Each end of a swinging hip lever has a film hinge that must be glued into a slotted plate, and this piece is one of the two equal halves that stiffen the film's end, one on each side. From the plate's mid-plane and the closed upper end of its slot, the plate is 1.1 mm thick, the slot 1.2 mm wide, 6 mm high and open at the bottom, the film 0.1 mm thick and 6 mm high, and the bonding pins 0.8 mm, 3.4 mm apart and centred 3 mm down, 1.95 mm from the upright hinge axis; that axis must lie 1.25 mm from the mid-plane at half of the joints and 2.65 mm at the others, with 0.7 mm of bare film beside it. The joint sees 1.6 N upward and 1.15 N downward, and 480 halves are needed a year.

One shape should serve both hinge distances. The tab fills the plate's 1.1 mm thickness and carries a fin of 1.4 mm on one side only. With the plain edge toward the hinge, the axis lies 0.55 + 0.7 = 1.25 mm away. Turned round, the fin adds 1.4 mm and makes 2.65 mm.

Each half is laser-cut from 0.5 mm card. With the film the tab is 1.1 mm thick, so it slides up the slot with room for glue.

It stops on the slot's closed end, which takes the upward 1.6 N. Downward, 1.15 N falls on about 13 mm² of glued slot wall, under 0.1 MPa.

On the fin a hook rises 1 mm past the slot's end and bears on the plate's face, which sets the tab square by hand.

The model, in build123d:

```python
"""Hip tab. Goes up into a hip plate's slot until it stops; the hook on its fin bears on the plate's face.

x = 0 is the plate's mid-plane; y = 0 is the hinge that the plate hangs on, 2.2 mm above the slot's closed end.
"""

from build123d import *

PLY = 0.5  # black card, one ply on each side of the film
FILM = 0.1  # polyester, right through each laminate
LAMINATE = 2 * PLY + FILM
REGISTER = 0.8  # two holes in every ply, and the same in its film, for the bonding pins
PLATE_DEPTH, HINGE_HEIGHT, FIN, HOOK = 8.2, 6, 1.4, 1  # hip plate, under its hinge; the swing hinges; a tab beside its plate
LEVER_REGISTER = 3.4


def patch(x0, x1, y0, y1):
    """A rectangle between these limits, to add to a sketch or cut from it."""
    return Rectangle(abs(x1 - x0), abs(y1 - y0), mode=Mode.PRIVATE).moved(Pos((x0 + x1) / 2, (y0 + y1) / 2))


def ply(outline):
    with BuildPart() as card:
        extrude(outline, PLY)
    return card.part


HINGE_TOP, HINGE_MIDDLE = PLATE_DEPTH - HINGE_HEIGHT, PLATE_DEPTH - HINGE_HEIGHT / 2


def lever_register(x, y=-HINGE_MIDDLE):
    return Locations(*[(x, y + way * LEVER_REGISTER / 2) for way in (-1, 1)])


with BuildSketch() as tab:
    add(patch(-LAMINATE / 2, LAMINATE / 2 + FIN, -HINGE_TOP, -PLATE_DEPTH))
    add(patch(LAMINATE / 2, LAMINATE / 2 + FIN, -HINGE_TOP, HOOK - HINGE_TOP))
    with lever_register(FIN / 2):
        Circle(REGISTER / 2, mode=Mode.SUBTRACT)

result = ply(tab.sketch)
```
